- Pull for a drawer in a 1:12 miniature desk, worked by two adult fingertips.
- It should pass for an ordinary round furniture knob, 25 to 40 mm across at full size, and stand out dark against pale wood.
- Datum: the outer face of the drawer front, which is wood, 2.5 mm thick, with a plain 1.5 mm hole right through it.
- Nothing may protrude inside the drawer, and the hole's rim must not show.
- It may stand out 4 mm at most.
- Load: 10 N straight outwards, many times over.
- Dry heated rooms. A collector's item, so small parts are allowed.
- 10,000 a year.

A ball 2.6 mm across is 31 mm at full size. Its centre lies 1.8 mm out, so it stands 3.1 mm from the drawer. Behind it, a cove narrows the neck to 1.6 mm and gives fingertips something to hook. That undercut rules out heading, so the knob is turned from free-cutting C360 brass rod in one chucking, tumbled, and painted black. The 2.1 mm foot covers the hole's rim.

The stem is 1.4 mm across, with 0.05 mm for epoxy all round, and 2.3 mm long, ending 0.2 mm inside the wood. It stays bare so that the glue grips. A groove 1 mm wide, down to 1.1 mm diameter, fills with epoxy and locks. The full-diameter lands alone have 4.8 mm², so 10 N makes 2.1 MPa in the glue. In the groove the brass sees 10 / 0.95 = 10.5 MPa. A 0.2 mm chamfer leads the stem in.

The part in OpenSCAD (millimetres):

```openscad
// Knob. A ball on a coved neck and a round foot, which bears on z = 0.

$fn = 96;

HOLE_D = 1.5; // for the knob's stem
BALL_D = 2.6;
BALL_Z = 1.8; // its centre, from the drawer front
NECK_D = 1.6;
COVE_R = 0.4;
FOOT_D = 2.1;
STEM_D = HOLE_D - 0.1; // bare brass, with room for epoxy
STEM_L = 2.3; // ends short of the inner face
KEY_D = 1.1; // groove in the stem that the glue fills and locks into
KEY_W = 1;
KEY_Z = 0.6; // from the foot to the groove
LEAD_IN = 0.2; // at the stem's end
COVE_X = NECK_D / 2 + COVE_R;
COVE_Z = BALL_Z - sqrt(pow(BALL_D / 2 + COVE_R, 2) - pow(COVE_X, 2));

// half angles of the cove and the ball where they meet the foot's diameter
COVE_A = acos((COVE_X - FOOT_D / 2) / COVE_R);
BALL_A = acos(FOOT_D / BALL_D);

// points of an arc about [x, z], from angle a to angle b
function arc(x, z, r, a, b) =
    let (n = ceil(abs(b - a) / 360 * $fn))
    [for (i = [0:n]) let (t = a + (b - a) * i / n) [x + r * cos(t), z + r * sin(t)]];

rotate_extrude()
    polygon(concat(
        [
            [0, -STEM_L],
            [STEM_D / 2 - LEAD_IN, -STEM_L],
            [STEM_D / 2, -STEM_L + LEAD_IN],
            [STEM_D / 2, -KEY_Z - KEY_W],
            [KEY_D / 2, -KEY_Z - KEY_W],
            [KEY_D / 2, -KEY_Z],
            [STEM_D / 2, -KEY_Z],
            [STEM_D / 2, 0],
            [FOOT_D / 2, 0]
        ],
        arc(COVE_X, COVE_Z, COVE_R, 180 + COVE_A, 180 - COVE_A),
        arc(0, BALL_Z, BALL_D / 2, -BALL_A, 90)
    ));
```
